Each wrist joint of a robot needs a cover over its electronics that keeps out dust and splashes to IP54 and comes off for service, 12,000 a year. Heights run along the joint's axis from where it crosses the side neck's axis: the housing's 90 mm rim lies in a plane at 30 mm on the axis, rising 21° toward the neck, and a foam gasket on it, 3 mm thick and 3.2 mm wide, should be squeezed to 2 mm. Three M3 threaded pillars, whose button-head screws each have a sealing ring under the head, end at 47.6 mm, at 36 mm radius and 60°, 180° and 300° from the neck; a 15 mm solenoid at 33.5 mm radius and 100° reaches 48.6 mm, and its thin stem 51.6 mm.

The pillars set the height and the gasket only seals, so the squeeze doesn't depend on how hard the screws are turned. Three bosses land on the pillars with 2 mm floors and 3.4 mm holes, and the screw heads sink into notches. The holes lie inside the gasket, so the sealing rings under the heads must shut them.

PC-ABS stands knocks from tools and workpieces, and moulding suits 12,000 a year. The wall is 2.2 mm and the skirt has 1° of draft.

The crown tops out at 57.5 mm and falls away gently from the neck. Over the solenoid the inside still clears the raised stem by about 1 mm.

The open edge follows the sloping rim. Its lip reaches 2 mm down outside the housing with 0.3 mm of play, which shields the gasket from direct spray and centres the cap. A bead round that edge stiffens it between the screws, and makes the cap about 93 mm wide.

CAD program (build123d, mm):

```python
"""Small cap."""

import math
from dataclasses import dataclass
from functools import cache
from build123d import *

CORE_DRAFT = 1.3
RIM_SLOPE = 21
BAND_T = 1.5
COLLAR_GAP = 3  # from a collar's end to the far side of its seam
CORD_DEPTH = 1.15
PILOT_SEAL_RISE = 2.2
CLIP_ROOM = 4
TUBE_SEAL_W = 5
SHIELD_T = 3
BOARD_T = 1.6
EDGE_CLIP_INSET = 4
WAVE_T = 1
SHIM_T = 0.5  # chosen from 0.1 to 1.5 at assembly, to a measured slip torque
BRAKE_STROKE = 3
CODE_RING_T = 1.5
READ_HEAD_T = 1
READ_GAP = 0.5
OUTPUT_HUB_T = 4.2
HUB_GAP = 0.5
HUB_TRAVEL = 0.3  # free under the motor hub, and spare tube over the output hub, which can be set 0.3 each way
CAP_WALL, CAP_LIP, CAP_FLOOR = 2.2, 2, 2
GASKET_GAP = 2
CLEAR = {2.5: 2.9, 3: 3.4, 4: 4.5, 5: 5.5, 6: 6.6, 8: 9}
CIRCLIPS = {15: (14.3, 1, 2.2, 3.6), 16: (15.2, 1, 2.2, 3.7), 20: (19, 1.2, 2.6, 4), 25: (23.9, 1.2, 3, 4.4)}  # DIN 471 groove, thickness, width, lugs


@dataclass(eq=False)
class Size:
    """One size of joint module. Z runs along the joint toward the cap, X toward the side face; the origin is where they cross."""

    name: str
    d: float  # housing
    wall: float
    end: float  # to the output end
    seam: float
    side: float  # to the side face
    rim: float  # the sloping rim's height on the axis
    top: float  # cap
    cap_radius: float
    posts: int  # cap screws
    upper_spacer: float
    spigot: float  # pilot of a seam
    seam_screws: tuple  # count, thread, length
    gear: int  # catalogue size
    gear_d: float
    gear_pcd: float
    gear_screws: tuple
    gear_start: float
    gear_dowel: float
    gear_l: float
    race_d: float  # crossed rollers
    race_w: float
    cup_d: float  # flexspline
    cup_l: float
    spline_w: float
    gear_bore: float
    out_pcd: float
    out_screws: tuple
    out_floor: float
    tube_d: float  # centre tube
    track_d: float  # under its seal
    shaft_bore: float
    nose_d: float  # the rotor shaft in the wave generator
    flats: float
    tail_d: float  # the rotor shaft in the brake
    disc: tuple  # DIN 2093 series C: outside, bore, thickness, free and fitted height
    shim_d: float  # DIN 988
    bearing: tuple  # bore, outside, width
    seal_d: float
    seal_w: float
    tube_seal_d: float
    wave: tuple  # preload spring: waves, width, free height, newtons as fitted
    stator_d: float
    rotor_d: float
    stack: float
    overhang: float  # of the stack toward the gear, past the rotor's stop on the shaft
    rotor_wall: float  # magnets and yoke, where they overhang
    end_turns: float
    winding: tuple  # rated torque and current, peak torque, top speed at 48 V
    deck: float  # face for the end shield
    lower_spacer: float
    pillars: tuple  # angles of the board's dowels
    heat_wall: tuple  # angle and length, under the bridge; the wrists' bridges lose 1 W and have none
    star_size: tuple  # hub radius, width of an arm's root, thickness
    pin_r: float
    brake_angle: float
    motor_head: float  # angle
    coil_heading: float  # the way the solenoid's leads leave it
    lead_angle: float  # motor leads
    notch_angle: float  # where the side link passes the board
    notch: tuple  # its width and depth, which let the plug through
    sockets: dict  # x, y of each socket's mouth, the way its plug comes out, and its kind
    torque: tuple  # rated, the less of the gear's average and the motor's at 80% efficiency; peak, within what the gear bears at start and stop
    speed: float

    def __post_init__(self):
        self.r = self.d / 2
        self.band_seat = self.d - 2 * BAND_T
        self.collar = self.seam - COLLAR_GAP
        self.spigot_bore = self.spigot - 4 * self.seam_screws[1]
        self.post_r = self.r - self.wall - 6.5
        self.post_start = 180 / self.posts
        self.board_r = self.post_r + 4
        self.deck_d = 2 * self.board_r + 1
        self.pillar_r = self.pin_r + 2.5  # outside the star's sweep
        self.shaft_d, self.bearing_d, self.bearing_w = self.bearing
        self.rotor_seat, self.hub_d = self.shaft_d + 4, self.bearing_d + 6
        self.shoulder_d, self.ledge_d = self.shaft_d + 2.5, self.bearing_d - 3  # each bears on one ring of a bearing only
        self.retainer_pcd, self.retainer_d = self.bearing_d + 10, self.bearing_d + 19
        self.pilot_groove, self.spline_groove = self.gear_bore - 2 * CORD_DEPTH, self.cup_d + 4  # inner diameters
        self.tube_seat = self.tube_d - 0.4
        self.wire_bore = max(self.tube_d - 8, 10)
        self.clip_seat = Rot(0, 0, self.notch_angle) * Pos(self.board_r - EDGE_CLIP_INSET, -self.notch[0] / 2)  # on the notch's far edge
        self.face = -self.end - self.seam  # heights along the axis from here on
        self.web = -self.end + self.gear_l
        self.pilot_seal = -self.end + PILOT_SEAL_RISE
        self.cam_top = self.web - 1
        self.cam = self.cam_top - self.spline_w
        self.cup = self.cam_top - self.cup_l
        self.nose_clip = self.cam - CIRCLIPS[self.nose_d][1]
        self.nose = self.cam - CLIP_ROOM + 0.7
        self.skirt = self.cam - CLIP_ROOM - TUBE_SEAL_W
        self.seal = self.web + 1
        self.front_bearing = self.web + 6
        self.hub_top = self.front_bearing + self.bearing_w
        self.rotor_stop = self.hub_top + 3
        self.motor = self.rotor_stop - self.overhang
        self.motor_top = self.motor + self.stack
        self.preload = self.front_bearing - WAVE_T
        self.shield_top = self.deck + SHIELD_T
        self.rear_bearing = self.shield_top - self.bearing_w
        self.star = self.shield_top + BRAKE_STROKE
        self.star_top = self.star + self.star_size[2]
        self.shim = self.star_top + 2 * self.disc[-1]
        self.clip = self.shim + SHIM_T
        self.clip_top = self.clip + CIRCLIPS[self.tail_d][1]
        self.motor_hub = self.clip_top + HUB_TRAVEL
        self.board = self.shield_top + self.lower_spacer
        self.board_top = self.board + BOARD_T
        self.code = self.board - READ_HEAD_T - READ_GAP - CODE_RING_T
        self.output_hub = self.code - OUTPUT_HUB_T
        self.shaft_top = self.output_hub - HUB_GAP
        self.cap_boss = self.board_top + self.upper_spacer


SMALL = Size(
    "Small", d=90, wall=2.5, end=55, seam=11.5, side=53.35, rim=30, top=57.5, cap_radius=8, posts=3, upper_spacer=11, spigot=81, seam_screws=(10, 3, 8),
    gear=17, gear_d=83, gear_pcd=74, gear_screws=(9, 3, 30), gear_start=0, gear_dowel=220, gear_l=32, race_d=64, race_w=12, cup_d=44, cup_l=26.5, spline_w=7,
    gear_bore=18, out_pcd=54, out_screws=(6, 4, 12), out_floor=5, tube_d=12, track_d=15, shaft_bore=13, nose_d=15, flats=14.2, tail_d=16,
    disc=(31.5, 16.3, 0.8, 1.85, 1.6), shim_d=22, bearing=(17, 26, 5), seal_d=23, seal_w=3, tube_seal_d=25, wave=(3, 1.2, 1.6, 45),
    stator_d=50, rotor_d=36, stack=17, overhang=2, rotor_wall=3.5, end_turns=3, winding=(0.54, 4, 1.7, 4100), deck=11, lower_spacer=21, pillars=(40, 248), heat_wall=None,
    star_size=(11.5, 6, 1.2), pin_r=33.5, brake_angle=100, motor_head=180, coil_heading=-5, lead_angle=272, notch_angle=-31, notch=(12, 10),
    sockets={"centre": (-20, 16.5, -40, "Micro-Fit 2x4"), "side": (29, 5, -90, "Micro-Fit 2x3"), "motor": (-21, -21, -35, "Micro-Fit 3")}, torque=(43, 56), speed=180)
ON = (Align.CENTER, Align.CENTER, Align.MIN)
CUT = Mode.SUBTRACT


def slope(degrees):
    return math.tan(math.radians(degrees))


def polar(r, degrees, z=0):
    return r * math.cos(math.radians(degrees)), r * math.sin(math.radians(degrees)), z


def spaced(count, start=0):
    return [start + 360 * k / count for k in range(count)]


def lug(r0, r1, width, z0, z1, draft=CORE_DRAFT):
    """A round-ended rib along X from r0 to r1, of that width at z1 and wider by its draft at z0."""
    with BuildPart() as piece:
        with BuildSketch(Plane(((r0 + r1) / 2, 0, z0), x_dir=(1, 0, 0), z_dir=(0, 0, z1 - z0))):
            SlotCenterToCenter(abs(r1 - r0), width + 2 * abs(z1 - z0) * slope(draft))
        extrude(amount=abs(z1 - z0), taper=draft)
    return piece.part


def rim_plane(s, offset=0):
    return Plane((0, 0, s.rim), x_dir=(1, 0, slope(RIM_SLOPE)), z_dir=(-slope(RIM_SLOPE), 0, 1)).offset(offset)


def rim_oval(s, r, offset):
    """Where a cylinder of that radius meets a plane beside the rim."""
    with BuildSketch() as sketch:
        with Locations((offset * slope(RIM_SLOPE), 0)):
            Ellipse(r / math.cos(math.radians(RIM_SLOPE)), r)
    return rim_plane(s, offset) * sketch.face()


def cap_dome(s, inset):
    """Drafted skirt under a shallow crown that falls away from the neck."""
    low, crown = s.rim - s.r * slope(RIM_SLOPE) - 6, 11 * s.r
    with BuildPart() as dome:
        with Locations((0, 0, low)):
            Cone(s.r - inset, s.r - inset - (s.top + 1 - low) * slope(1), s.top + 1 - low, align=ON)
        with Locations((2 * s.r / 3, 0, s.top - crown)):
            Sphere(crown - inset, rotation=(90, 0, 0), mode=Mode.INTERSECT)
        fillet(dome.faces().filter_by(GeomType.SPHERE)[0].edges(), s.cap_radius - inset)
    return dome.part


def screw_notch(s, angle):
    """Runs out through the cap's shoulder, unless the bead is in its way."""
    seat = s.cap_boss + CAP_FLOOR
    over_rim = seat - s.rim - polar(s.r, angle)[0] * slope(RIM_SLOPE)
    return Rot(0, 0, angle) * lug(s.post_r, s.r if over_rim > 6 else s.post_r + 1.5, 6.4, seat + 14, seat, 1.6)


@cache
def cap_outside(s):
    dome, notches = cap_dome(s, 0), [screw_notch(s, a) for a in spaced(s.posts, s.post_start)]
    bead = [rim_oval(s, s.r + out, up) for out, up in ((1.6, -CAP_LIP), (1.4, 2.4), (0.6, 3.6), (-1.8, 4.2))]
    with BuildPart() as body:
        add(dome)
        split(bisect_by=rim_plane(s), keep=Keep.TOP)
        loft(bead, ruled=True)
        add(notches, mode=CUT)
    return body.part


@cache
def cap_inside(s):
    dome, boss = cap_dome(s, CAP_WALL), lug(s.post_r, s.r, 9.4, s.top, s.cap_boss)
    rebate = [rim_oval(s, s.r + 0.3, -CAP_LIP), rim_oval(s, s.r + 0.2, GASKET_GAP)]
    with BuildPart() as room:
        add(dome)
        split(bisect_by=rim_plane(s), keep=Keep.TOP)
        with PolarLocations(0, s.posts, s.post_start):
            add(boss, mode=CUT)
        loft(rebate, ruled=True)
        with Locations(*[polar(s.post_r, a, s.cap_boss) for a in spaced(s.posts, s.post_start)]):
            Cylinder(CLEAR[3] / 2, CAP_FLOOR, align=ON)
    return room.part


s = SMALL

outside, inside = cap_outside(s), cap_inside(s)
with BuildPart() as piece:
    add(outside)
    add(inside, mode=CUT)

result = piece.part
```
